This cover, 120 a year, keeps fingers off a tape counter's 30 mm pin wheel, which turns on the line of the tape's index holes with its axis 13.2 mm above the rail, while open pockets of components pass below. It is carried by a holder 33.58 mm wide and 31 mm high that stands on the rail from 6.7 to 22.7 mm behind the holes and swings up on a hinge 26.9 mm behind them and 4.5 mm above the rail, with ears reaching back to 29.9 mm and an M3 thread in each side, 14.7 mm behind the holes and 26 mm above the rail; the cover must end this swing at about 6° by meeting a fixed foot behind the hinge, whose top is 5.5 mm above the rail. The encoder's 3.2 mm lead leaves rearward, 12 mm above the rail and 8.5 mm downstream of the middle, and on narrow tape a table 1.5 mm above the rail slides in to 5.7 mm in front of the holes.

A light box without a floor does this job, so it is laser-cut from 1.21 mm stainless sheet and folded. Stainless steel needs no paint that could flake into the open pockets.

All four walls fold down from the top. The corners stay open by about 2 mm, so the walls fold without touching and need no welding. The side walls are 33.58 mm apart inside, fit the holder and take one M3 screw each; the wheel has 1.8 mm on either side.

The lower edge lies 6 mm above the rail. It passes 4.5 mm over the sliding table, and at the rear it leaves 0.5 mm to the foot. The rear wall's outside is 4.8 mm behind the hinge, so it lands after 0.5/4.8, or about 6°, by which time the wheel has risen 2.7 mm. A 6.4 mm hole in that wall takes a grommet for the lead.

CAD program (FreeCAD, mm):

```python
"""Counter hood. x points downstream and -y rearward; z = 0 is the rail's top, and the index holes lie at y = -1.3."""

import FreeCAD as App
import Part
from FreeCAD import Vector

PX = Vector(1, 0, 0)
PY = Vector(0, 1, 0)
CLEAR = {3: 3.4, 4: 4.5, 5: 5.5, 6: 6.6}

THIN = 1.21
COUNTER_HALF = 18
HOOD_Y = (-33, 8)
HOOD_LOW = 6
HOOD_TOP = 42.5
ENCODER_Y = -8
ENCODER_LEAD, HOOD_GROMMET = (8.5, 12), (6.4, 4)


def rounded(low, high, along, r):
    """A box between two corners, with its top edges along a direction rounded."""
    size = high - low
    box = Part.makeBox(size.x, size.y, size.z, low)
    edges = [e for e in box.Edges
             if abs(e.CenterOfMass.z - high.z) < 0.01
             and abs(e.tangentAt(e.FirstParameter).dot(along)) > 0.99]
    return box.makeFillet(r, edges)


def folded(low, high, along, t):
    """A sheet bent down at both sides, with its bends along a direction. A bend's inside radius is t."""
    inset = Vector(t, t, 0) - along * t
    outside = rounded(low, high, along, 2 * t)
    inside = rounded(low + inset, high - inset - Vector(0, 0, t), along, t)
    return outside.cut(inside)


(y0, y1), w, gap = HOOD_Y, COUNTER_HALF, 2 * THIN + 0.3
sides = folded(Vector(-w, y0 + gap, HOOD_LOW), Vector(w, y1 - gap, HOOD_TOP), PY, THIN)
ends = folded(Vector(gap - w, y0, HOOD_LOW), Vector(w - gap, y1, HOOD_TOP), PX, THIN)
hood = sides.fuse(ends).removeSplitter()

# Screw holes through both sides
screws = Part.makeCylinder(CLEAR[3] / 2, 2 * w + 2, Vector(-w - 1, ENCODER_Y - 8, 26), PX)
# Grommet hole for the encoder lead
x, z = ENCODER_LEAD
grommet = Part.makeCylinder(HOOD_GROMMET[0] / 2, THIN + 2, Vector(x, y0 - 1, z), PY)

result = hood.cut(screws).cut(grommet)
Part.show(result)
```
